- Bulkhead in a robot joint's motor drum. It holds the rotor's rear bearing, carries the motor driver and takes away its heat.
- Datum: a shoulder in the drum, on its axis; distances rearward.
- Drum: aluminium, bore 106 mm behind the shoulder. A lid's spigot enters to 20 mm. Motor coils end 1 mm in front of the shoulder.
- Rotor bearing: 20 × 27 × 4 mm, in the first 4 mm. An encoder magnet, 30 across, spins from 5.5 to 9.5.
- Driver board: 88 mm across, underside at 10 mm, M3 screws on a 39 mm radius at 180° and ±42°. Its power stage covers x 0 to 18, y −38 to −18; a thermal pad there is 0.8 mm when pressed.
- Motor leads come through near (−32, −30).
- Rotor speed: about 2,700 rpm.
- Ten a year.

Bearing seat and rim must be concentric to keep the rotor's air gap even, so the plate is turned from 7075, which also conducts heat well.

It is a 3 mm disc. The rim is 106.06 mm over its first 8 mm, a press fit that centres the plate and passes heat to the drum. Behind that a thin skirt, relieved to 105.6, runs back to 20 mm, where the lid's spigot backs it.

The bearing sits in a boss that rises only 2 mm behind the disc and leaves a 1 mm lip. That leaves 0.5 mm to the spinning magnet. The seat is bored to 27.00 mm, because the rim's 0.06 mm press closes it by roughly 0.01 to 0.02 mm: it ends near 26.985 once the plate is pressed in. Bored to 26.985 from the start, it would squeeze the bearing by 0.025 to 0.035 mm in all, and use up its play of 0.005 to 0.02 mm.

Three 7 mm posts carry the board. A pedestal of 18 × 20 mm stops 0.8 mm short of it, the thickness of the pressed pad, so the power stage has a short path into the metal. Posts and pedestal are milled after turning. A 10.5 mm hole passes the leads.

The model, in CadQuery:

```python
"""Drum rear plate. The drum's shoulder is at z = -64, and rearward is -z."""

import math
import cadquery as cq

LEAD_IN = 0.4
PRESS = 0.03
BALL_SEAT = 0.015  # a ball bearing's outer ring in an N7 bore
RIM_SQUEEZE = 0.015  # the rim's press closes the bearing's seat by about this much
PITCH = {3: 0.5, 4: 0.7, 5: 0.8, 6: 1, 8: 1.25}


def polar(radius, angle, centre=(0, 0)):
    return (centre[0] + radius * math.cos(math.radians(angle)), centre[1] + radius * math.sin(math.radians(angle)))


MAIN_D = 106
SHAFT_BEARING_D = 27
Z_PLATE = -64  # the rear plate's inner face
Z_BACK = -67  # its outer face
Z_HUB = Z_BACK - 2
Z_BOARD = -74
ROTOR_SEAT = SHAFT_BEARING_D - BALL_SEAT + RIM_SQUEEZE  # as bored, before the plate is pressed in
Z_DRUM_END = -87
SPIGOT_H = 3
ROOM_D = 102
SEAT_R = ROTOR_SEAT / 2
RIM_R = MAIN_D / 2 + PRESS
DRUM_PLATE = [
    (SEAT_R, Z_PLATE - LEAD_IN),
    (SEAT_R + LEAD_IN, Z_PLATE),
    (RIM_R - LEAD_IN, Z_PLATE),
    (RIM_R, Z_PLATE - LEAD_IN),
    (RIM_R, -72),
    (MAIN_D / 2 - 0.2, -73),
    (MAIN_D / 2 - 0.2, Z_DRUM_END + SPIGOT_H),
    (ROOM_D / 2, Z_DRUM_END + SPIGOT_H),
    (ROOM_D / 2, Z_HUB),
    (24.5 / 2, Z_HUB),
    (24.5 / 2, -68),
    (SEAT_R, -68),
]
DRIVER_SCREWS = [polar(39, angle) for angle in (42, 180, -42)]
HEAT_SINK = (0, 18, -38, -18)
GAP_PAD_FITTED = 0.8
LEAD_WINDOW = (-32, -30)  # the phase leads pass the rear plate here


def outline(workplane, circles):
    """Arcs round the circles, joined by their common tangents."""
    pairs = list(zip(circles, circles[1:] + circles[:1]))
    normals = [
        math.degrees(math.atan2(yb - ya, xb - xa) - math.acos((ra - rb) / math.hypot(xb - xa, yb - ya)))
        for (xa, ya, ra), (xb, yb, rb) in pairs
    ]
    x, y, r = circles[0]
    wire = workplane.moveTo(*polar(r, normals[-1], (x, y)))
    for k, ((xa, ya, ra), (xb, yb, rb)) in enumerate(pairs):
        sweep_angle = (normals[k] - normals[k - 1]) % 360
        wire = wire.threePointArc(
            polar(ra, normals[k - 1] + sweep_angle / 2, (xa, ya)),
            polar(ra, normals[k], (xa, ya)),
        ).lineTo(*polar(rb, normals[k], (xb, yb)))
    return wire.close()


def level(z):
    return cq.Workplane("XY", origin=(0, 0, z))


# Carries the driver on three posts, and takes the heat of its bridge by a pedestal; it also holds the rotor's rear bearing.
plate = cq.Workplane("XZ").polyline(DRUM_PLATE).close().revolve(360, (0, 0, 0), (0, 1, 0))

x0, x1, y0, y1 = HEAT_SINK
hub = outline(
    level(Z_HUB),
    [(0, 0, 17), (x0 + 3, y0 + 3, 3), (x1 - 3, y0 + 3, 3), (x1 - 3, y1 - 3, 3)],
).extrude(Z_BACK - Z_HUB)
room = level(Z_HUB).circle(ROOM_D / 2).extrude(Z_BACK - Z_HUB).cut(hub)

pedestal = (
    level(Z_BOARD + GAP_PAD_FITTED)
    .center((x0 + x1) / 2, (y0 + y1) / 2)
    .rect(x1 - x0, y1 - y0)
    .extrude(Z_BACK - Z_BOARD - GAP_PAD_FITTED)
    .edges("|Z")
    .fillet(3)
)
posts = level(Z_BOARD).pushPoints(DRIVER_SCREWS).circle(7 / 2).extrude(Z_BACK - Z_BOARD)

threads = level(Z_BOARD).pushPoints(DRIVER_SCREWS).circle(3 / 2).extrude(5.5)
tap_drills = level(Z_BOARD).pushPoints(DRIVER_SCREWS).circle((3 - PITCH[3]) / 2).extrude(5.5 + 2 * PITCH[3])
lead_window = level(Z_BACK).pushPoints([LEAD_WINDOW]).circle(10.5 / 2).extrude(Z_PLATE - Z_BACK)

result = (
    plate.cut(room)
    .union(pedestal)
    .union(posts)
    .cut(threads)
    .cut(tap_drills)
    .cut(lead_window)
)
```
